In an air drive, a pinion must be stopped at both ends of a quarter turn; this part rides on it and meets the stops. Two parallel M6 screws stand 10 mm either side of the pinion's axis, with their tips 8 mm from it and their centres 12 mm above the axis of the 40 mm cylinder that surrounds everything. The pinion offers a 12.44 mm square with corners on a 15 mm circle, starting 9 mm above the cylinder's axis, where its gear ends. A thrust collar fills the space above. The pinion comes up through a 25 mm hole, but parts can also enter by the cylinder. During assembly the pinion turns just past 120 degrees with this part on it. Torque at the stop is 15.4 N m, 250,000 cycles, in grease. Make 5,000 a year.

The shape is flat with one outline, so it can be pressed from powder, sintered and hardened. That forms the square hole without broaching.

A half disc of 13.3 mm radius ends in two flats, each 8 mm from the axis and a quarter turn apart. Each flat ends about 10.3 mm out, so the screw's tip bears on average 9 mm from the axis. The force is 15.4 / 0.009 = 1.7 kN, or roughly 160 MPa on the contact, which hardened steel takes.

At about 26 mm from corner to corner it can't pass the 25 mm hole on the pinion, so it enters by the cylinder. The thickness is 5.5 mm. Its top then lies 14.5 mm above the cylinder's axis, where the wall is 13.8 mm away, and it turns all round with 0.5 mm to spare. One millimetre more would foul. The 20 mm hub leaves 2.4 mm outside the square's corners.

CAD program (build123d, mm):

```python
"""Stop cam, centred on the pinion's axis; z = 0 is its underside, 9 mm above the cylinder's axis."""

import math
from build123d import *

EDGE = 0.3
PINION_NECK_D = 15
CAM_SQUARE, CAM_T, CAM_FACE, CAM_HUB_R = 12.5, 5.5, 8, 10
CAM_R = 13.3  # turns all round inside the 40 mm cylinder, as assembly needs


def square_drive(z, flats, corners):
    """A square whose corners are cut to a circle."""
    with BuildSketch(Plane.XY.offset(z)) as square:
        Rectangle(flats, flats)
        Circle(corners / 2, mode=Mode.INTERSECT)
    return square.sketch


def cam_outline():
    """A hub with a half disc, which ends in two flats; each meets a stop screw."""
    with BuildSketch() as outline:
        Circle(CAM_R)
        Polygon((-CAM_R, -CAM_R), (CAM_FACE, -CAM_R), (CAM_FACE, 0), (0, CAM_FACE), (-CAM_R, CAM_FACE), align=None, mode=Mode.INTERSECT)
        Circle(CAM_HUB_R)
        fillet([v for v in outline.vertices() if math.isclose(max(v.X, v.Y), CAM_FACE)], 0.6)
    return outline.sketch


def cam_bore(z, wider=0):
    return square_drive(z, CAM_SQUARE + 0.1 + 2 * wider, PINION_NECK_D + 0.2 + 2 * wider)


def cam_lead_in():
    with BuildPart() as lead_in:
        extrude(cam_bore(0, EDGE), amount=EDGE, taper=45)
    return lead_in.part


with BuildPart() as cam:
    extrude(cam_outline(), amount=CAM_T, dir=(0, 0, 1))
    extrude(cam_bore(0), amount=CAM_T, mode=Mode.SUBTRACT)
    add(cam_lead_in(), mode=Mode.SUBTRACT)

result = cam.part
```
